Closes the left end of a brush housing and carries the brush. One plate design must serve as either the driven or the idle end. Datum: brush axis; u away from the robot, v up.

- Rear wall: inner face at u -101, M5 clearance holes at v -15 and 39. Above v 61 it leans out 24 degrees, with a hole 32 mm up. It ends in a lip, 24 mm long and 2 mm thick, that lies under the hood. Below v -37 its foot turns in 45 degrees towards the brush.
- Hood: underside starts at u -78, v 117 and falls 15 degrees, hole at 104 mm. From 118 mm it rolls down, radius 65, to 24 degrees from vertical.
- All these holes lie 16 mm in from the plate's outer face.
- Driven end: 15 mm axle; bearing, M6 at v ±26.5; belt case, M6 at (-60.7, 44.1), M4 at (14.1, 39.8) and (-33.5, -25.7).
- Idle end: 15.8 mm spigot, M8 screws at v ±26.5.
- Brush drag up to 130 N, in the plate's plane.
- Stay within 65 mm below the axis. Wet; 300 a year.

The plate is a flat web with three flanges, cut from 3 mm 5052-H32, folded and anodised. Laser cutting puts the axle hole and every fixing in one blank, so those in the web stay true to each other. The four holes in the flanges also shift with the folds; the housing's 5.5 mm holes allow them 0.25 mm either way.

The web follows the wall and hood with about 0.5 mm of play, clears the wall's foot by over 2 mm and ends 45 mm below the axis. The flanges, 25 mm deep, lie against the rear wall, its leaning part and the hood. They hold four press-in M5 nuts, so all housing screws go in from outside. An even share of the peak brush drag is about 33 N a screw; as it pulls 51 mm below the screws' middle, the lowest one gets about 58 N, which is little for an M5.

Shared holes let one plate serve both ends. The 16 mm centre hole clears the 15 mm axle and locates the 15.8 mm spigot. The holes at ±26.5 are 8.7 mm: they take a press-in M6 nut at the driven end and let an M8 screw through at the idle end. The belt case's nut holes stay empty there.

CAD program (CadQuery, mm):

```python
"""End plate left. The brush axis is at x 588, z 85; x runs as the brief's u and z as its v.
The outer face is at y 0 and the flanges point to -y."""

from math import cos, hypot, radians, sin, sqrt
import cadquery as cq

BOTH = (-1, 1)
CLEAR = {3: 3.4, 4: 4.5, 5: 5.5, 6: 6.6, 8: 9}
CLINCH_HOLE = {4: 5.4, 5: 6.4, 6: 8.7}
BRUSH_D = 170
BRUSH_X = 588
BRUSH_Z = BRUSH_D / 2
WALL_X = 485
WALL_T = 2
WALL_KNEE = 146
WALL_LEAN = 24
WALL_SLANT = 61
WALL_LIP = 24
HOOD_T, HOOD_SLOPE, HOOD_TOP, HOOD_BEND, HOOD_R, HOOD_FRONT = 1.5, 15, 150, 51, 65, 90


def pos(x, y, z):
    return cq.Location((x, y, z))


def lean(angle):
    return cq.Location((0, 0, 0), (0, 1, 0), angle)


WALL = cq.Location(cq.Plane((WALL_X, 0, 0), (0, 0, 1), (-1, 0, 0)))
SLANT = WALL * pos(WALL_KNEE, 0, 0) * lean(WALL_LEAN)
LIP = SLANT * pos(WALL_SLANT, 0, 0) * lean(90 + HOOD_SLOPE - WALL_LEAN)
HOOD = LIP * pos(0, 0, HOOD_T)
FRONT = HOOD * pos(HOOD_TOP, 0, 0) * lean(HOOD_BEND)
END_T, END_FLANGE, END_HOLE = 3, 25, 16
END_WALL_Z, END_SLANT_AT, END_HOOD_AT = (70, 124), 32, 104
END_REAR_FLANGE, END_SLANT_FLANGE, END_TOP_FLANGE = (58, 136), (14, 46), (36, 114)
END_LOBE, END_SPARE_HOLES = [(497, 44, 3), (616, 40, 34), (646, 84, 24)], [(515, 165), (506, 114), (519, 98)]
BELT_CENTRES, CASE_ANGLE = 175, 36
AXLE_HOLE = 16
UNIT_SPAN = 53
CASE_R = 45
CASE_WALL = 9
CASE_BOLT_R = CASE_R - CASE_WALL / 2
CASE_BOLTS, CASE_STAY = [(BELT_CENTRES + CASE_BOLT_R, 0), (12, -CASE_BOLT_R), (12, CASE_BOLT_R)], (75, 0)
UPRIGHT = cq.Plane.named("XZ")
CASE_TURN = radians(180 - CASE_ANGLE)
CASE_ON_END = cq.Plane((BRUSH_X, 0, BRUSH_Z), (cos(CASE_TURN), 0, sin(CASE_TURN)), (0, -1, 0))


def side_view(place, u, w, *radius):
    x, _, z = (place * pos(u, 0, w)).toTuple()[0]
    return (x, z, *radius)


def sheet(points, t):
    """Upright sheet through (x, z) or (x, z, corner radius)."""
    body = cq.Workplane("XZ").polyline([p[:2] for p in points]).close().extrude(t)
    for x, z, radius in (p for p in points if len(p) == 3):
        body = body.edges(cq.selectors.NearestToPointSelector((x, -t / 2, z))).fillet(radius)
    return body


def flange(plate, a, b, t, leg):
    """Folds a leg to -y from the edge a-b (the sheet lies to its left), with a relief at each end.
    leg is its length from the sharp corner."""
    r, width = t, hypot(b[0] - a[0], b[1] - a[1])
    setback = r + t
    # x points out of the sheet, y is the global y and z runs along the edge
    out = cq.Vector(b[1] - a[1], 0, a[0] - b[0]).normalized()
    edge = cq.Plane(((a[0] + b[0]) / 2, 0, (a[1] + b[1]) / 2), out, out.cross(cq.Vector(0, 1, 0)))

    gap = cq.Workplane(edge).center(0, -t / 2).box(2 * setback, t, width + 2 * t)
    relief = (
        cq.Workplane(edge)
        .pushPoints([(0, -t / 2, s * (width + t) / 2) for s in BOTH])
        .box(2 * setback + t, t, t)
    )

    k = sqrt(0.5)
    folded = (
        cq.Workplane(edge)
        .workplane(offset=-width / 2)
        .moveTo(-setback, 0)
        .threePointArc((setback * (k - 1), setback * (k - 1)), (0, -setback))
        .lineTo(0, -leg)
        .lineTo(-t, -leg)
        .lineTo(-t, -setback)
        .threePointArc((r * k - setback, r * k - setback), (-setback, -t))
        .close()
        .extrude(width)
        .faces("<Y")
        .edges(cq.selectors.ParallelDirSelector(out))
        .fillet(3)
    )
    return plate.cut(gap).cut(relief).union(folded)


def holes(plane, points, d, depth):
    return cq.Workplane(plane).pushPoints(points).circle(d / 2).extrude(depth)


rear, play = WALL_X + WALL_T, 0.5
under_lip = -WALL_T - play
profile = [
    (rear + play, 52),
    *END_LOBE,
    side_view(FRONT, HOOD_FRONT - 2, -HOOD_T - play, 2),
    side_view(LIP, HOOD_TOP - 1, -play, HOOD_R - play),
    side_view(LIP, WALL_LIP + 2, -play),
    side_view(LIP, WALL_LIP + 2, under_lip),
    side_view(LIP, 2.2, under_lip, 3),
    (rear + play, WALL_KNEE - play),
]

plate = sheet(profile, END_T)
plate = flange(plate, (rear, END_REAR_FLANGE[1]), (rear, END_REAR_FLANGE[0]), END_T, END_FLANGE)
plate = flange(plate, *[side_view(SLANT, u, -WALL_T) for u in reversed(END_SLANT_FLANGE)], END_T, END_FLANGE)
plate = flange(plate, *[side_view(LIP, u, 0) for u in reversed(END_TOP_FLANGE)], END_T, END_FLANGE)

# Screws of the wall and the hood, in the flanges
wall_face, slant_face = [cq.Plane(place * pos(0, 0, -WALL_T)) for place in (WALL, SLANT)]
plate = (
    plate
    .cut(holes(wall_face, [(z, -END_HOLE) for z in END_WALL_Z], CLINCH_HOLE[5], -END_T))
    .cut(holes(slant_face, [(END_SLANT_AT, -END_HOLE)], CLINCH_HOLE[5], -END_T))
    .cut(holes(cq.Plane(LIP), [(END_HOOD_AT, -END_HOLE)], CLINCH_HOLE[5], -END_T))
)

# The M6 nuts of the drive end: two for the bearing, one for the belt case.
bearing_nuts = [(BRUSH_X, BRUSH_Z + s * UNIT_SPAN / 2) for s in BOTH]
plate = (
    plate
    .cut(holes(CASE_ON_END, [(0, 0)], AXLE_HOLE, END_T))
    .cut(holes(UPRIGHT, END_SPARE_HOLES, CLEAR[5], END_T))
    .cut(holes(UPRIGHT, bearing_nuts, CLINCH_HOLE[6], END_T))
    .cut(holes(CASE_ON_END, [CASE_STAY], CLINCH_HOLE[6], END_T))
    .cut(holes(CASE_ON_END, CASE_BOLTS[1:], CLINCH_HOLE[4], END_T))
)

result = plate
```
